A potted power supply in a sealed cabinet's air conditioner loses about 16 W through its base. Get that heat into the 1 mm steel partition behind it, whose far side is blown by outside air; assume 50 W/m²K there. The partition should run no more than 25 K above that air.

Coordinates on the partition are x from the unit's centreline and z from its underside. The supply's base is 104 x 58, centred on (-18, 48), with M4 screws at x = -75 and 39, z = 48 that reach into the partition. Two more M4 clinch nuts sit in the partition at x = -70 and 44, z = 112, for the part's own screws. Four standoffs, 4.2 in diameter, rise from the partition at x = -75 and 39, z = 82 and 136, and carry a circuit board 27 in front of it.

Free area: x = -98 to 57, z = 18 to 140. The unit travels by lorry, at up to 5 g. Quantity: 3,000 a year.

The supply's own base is too small to pass its heat through the partition. Ignoring what the thin steel spreads, 16 / (0.104 x 0.058 x 50) = 53 K. A flat plate of 136 x 106 brings that to 16 / (0.136 x 0.106 x 50) = 22 K.

The plate is 2 mm aluminium 5052. Sideways it conducts about 138 x 2 / (50 x 1) = 5.5 times as well as the steel, so the heat also reaches the part above the supply. It is laser cut and stays flat. Tumbling takes off the burrs, which would hold it away from the partition, and thermal paste fills what gap remains.

The supply's screws pass through two 4.5 mm holes and clamp the lower half. Two more such holes at z = 112 let screws press down the upper half. Two 6 mm holes clear the lower standoffs. The plate ends at z = 125, below the upper pair.

CAD program (OpenSCAD, mm):

```openscad
// Heat spreader. Bedded in thermal paste, it leads the supply's loss into the partition and so to the outside air.

$fn = 96;

T = 1.0;
CLEAR = 4.5;
LOWER_Y = 80;
SIDES = [-1, 1];
SUPPLY = [-18, 48];
SUPPLY_SIZE = [104, 58, 25];
SPREADER = [-13, 72];
SPREADER_SIZE = [136, 106, 2];
BOARD = [-18, 109];
BOARD_HOLES = [for (i = SIDES, j = SIDES) [57 * i, 27 * j]];
CORNER_R = 3;
POST_D = 6;
eps = 0.1;

// The place of a fastener or unit on the partition, at [x, z], facing back.
module seat(at) {
    translate([at[0], LOWER_Y + T, at[1]])
        rotate([90, 0, 180])
            children();
}

module pierce(d) {
    translate([0, 0, -eps])
        cylinder(d = d, h = SPREADER_SIZE[2] + 2 * eps);
}

module plate() {
    linear_extrude(SPREADER_SIZE[2])
        offset(r = CORNER_R)
            square([SPREADER_SIZE[0] - 2 * CORNER_R, SPREADER_SIZE[1] - 2 * CORNER_R], center = true);
}

difference() {
    seat(SPREADER) plate();

    for (s = SIDES) {
        // Supply lugs
        seat(SUPPLY) translate([s * (SUPPLY_SIZE[0] / 2 + 5), 0, 0]) pierce(CLEAR);
        // Spreader's own screws
        seat(SPREADER) translate([s * 57, 40, 0]) pierce(CLEAR);
    }

    // Board posts; the upper pair stands above the plate
    for (p = BOARD_HOLES)
        seat(BOARD) translate(p) pierce(POST_D);
}
```
